Design the shaft of a 4,000 rpm servomotor. Datum: the shoulder that pulleys stop on, z rearward.

- Drive end: 19 j6 x 50 mm forward of the datum, key 6 x 6 x 40 centred at z -27, M6 end thread.
- Shaft seal for 24 mm, lips between z 1 and 8.
- Front bearing 25 x 47 x 12 at z 12 to 24.
- Rotor parts, bore 25 mm, pressed on from the rear, z 41 to 101.
- Rear bearing 17 x 40 x 12 from z 122.3, held by a 1 mm circlip behind it.
- Encoder hub, bore 8 mm, from z 139, held by an M4 screw in the end; the shaft may reach z 147.

The belt pulls with 435 N at z -35.75, and peak torque is 10 N m. The seal must not wear a groove. Build rate is 3,000 a year.

Everything is round and stepped, so the shaft is turned from C45 bar, which also hardens well where the seal runs. That 24 mm track is induction hardened and ground; its front face is the pulley's stop.

The steps let each part slide on from its own end. From the front: 19, 24 and 25 mm, up to a 29 mm collar. The front bearing stops on the collar's front face, the rotor parts on its rear face. Behind them a 22 mm neck drops to 17 mm and forms the rear bearing's shoulder. The rotor seat is 25.04 mm for a press fit.

Bending at the datum is 435 × 35.75 / 673 = 23 MPa in the 19 mm section, low for C45 even with a notch factor of three.

The keyseat is 3.5 mm deep and ends 7 mm before the shoulder. The circlip groove is 16.2 mm across. The rear stub is 7.98 mm, so the encoder hub slides on. Both ends are tapped and countersunk, to serve as centres for grinding. The countersinks are 60° like the grinder's centres, which in a 90° countersink would bear only on the thread's edge. They are 9.6 mm across at the drive end and 5.5 mm at the rear, where the stub's end face is only 7 mm across.

CAD program (CadQuery, mm):

```python
"""Shaft."""

import cadquery as cq

LEAD_IN = 0.5
FLANGE_T = 16
FINNED_L = 106.5
REAR_AT = FLANGE_T + FINNED_L
M4_TAP = 10.5
M4_DRILL = 13
MAGNET_L = 25
CAGE_T = 1.5
MAGNET_PLAY = 0.25
CORE_AT = 45
CORE_L = 2 * (MAGNET_L + MAGNET_PLAY) + CAGE_T
RING_T = 4
CORE_SEAT, CORE_PRESS, COLLAR_D, NECK_D = 25, 0.04, 29, 22
FRONT_BEARING, FRONT_BEARING_AT = (25, 47, 12, 32), 12
REAR_BEARING, JOURNAL_PRESS = (17, 40, 12, 24.4), 0.01
BEARING_PROUD = 0.2  # the rear bearing stands this far out of its seat in the housing, so that a plate there can clamp its outer ring
SEAL_TRACK_D, SEAL_TRACK_L = 24, 11  # induction hardened; its front face is the shoulder that hubs stop on
CLIP_GROOVE_D = 16.2
CLIP_GROOVE_W = 1.1
SHAFT_END_D, SHAFT_END_FIT, SHAFT_END_L, END_THREAD, END_TAP, END_DRILL = 19, 0.005, 50, 6, 16, 20
KEY_W = 6
KEY_L = 40
KEY_AT = -27
KEYSEAT = 3.5
STUB_D, STUB_AT, SHAFT_TO, STUB_PLAY = 8, 138, 147, 0.02
END_CENTRE_D, STUB_CENTRE_D = 9.6, 5.5  # 60 degree centres for grinding, so their depth is the radius times the root of 3
REAR_BEARING_AT = REAR_AT - BEARING_PROUD


def shaft_steps():
    """(diameter, from, to) along the shaft."""
    core_from, core_to = CORE_AT - RING_T, CORE_AT + CORE_L + RING_T
    return [(SHAFT_END_D + SHAFT_END_FIT, -SHAFT_END_L, 0), (SEAL_TRACK_D, 0, SEAL_TRACK_L), (FRONT_BEARING[0] + JOURNAL_PRESS, SEAL_TRACK_L, FRONT_BEARING_AT + FRONT_BEARING[2]),
            (COLLAR_D, FRONT_BEARING_AT + FRONT_BEARING[2], core_from), (CORE_SEAT + CORE_PRESS, core_from, core_to + LEAD_IN), (NECK_D, core_to + LEAD_IN, REAR_BEARING_AT),
            (REAR_BEARING[0] + JOURNAL_PRESS, REAR_BEARING_AT, STUB_AT), (STUB_D - STUB_PLAY, STUB_AT, SHAFT_TO)]


def shaft_points():
    """(r, z) along the shaft, with a lead-in on every step."""
    steps, points = shaft_steps(), []
    for k, (d, start, end) in enumerate(steps):
        before, after = steps[k - 1][0] if k else 0, steps[k + 1][0] if k + 1 < len(steps) else 0
        if before < d:
            points += [(d / 2 - LEAD_IN, start)] * (d - before > 4 * LEAD_IN) + [(d / 2, start + LEAD_IN)]
        else:
            points += [(d / 2, start)]
        points += [(d / 2, end - LEAD_IN), (d / 2 - LEAD_IN, end)] if after < d else [(d / 2, end)]
    return points


clip_groove = (
    cq.Workplane("XY", origin=(0, 0, REAR_BEARING_AT + REAR_BEARING[2]))
    .circle(NECK_D / 2)
    .circle(CLIP_GROOVE_D / 2)
    .extrude(CLIP_GROOVE_W)
)
keyseat = (
    cq.Workplane("YZ", origin=(SHAFT_END_D / 2 - KEYSEAT, 0, 0))
    .center(0, KEY_AT)
    .slot2D(KEY_L, KEY_W, 90)
    .extrude(KEY_W)
)

shaft = (
    cq.Workplane("XZ")
    .polyline([(0, -SHAFT_END_L), *shaft_points(), (0, SHAFT_TO)])
    .close()
    .revolve(360, (0, 0, 0), (0, 1, 0))
    .cut(clip_groove)
    .cut(keyseat)
    .faces("<Z").workplane()
    .cskHole(END_THREAD, END_CENTRE_D, 60, depth=END_TAP)
    .faces("<Z").workplane()
    .hole(5, END_DRILL)
    .faces(">Z").workplane()
    .cskHole(4, STUB_CENTRE_D, 60, depth=M4_TAP)
    .faces(">Z").workplane()
    .hole(3.3, M4_DRILL)
)

result = shaft
```
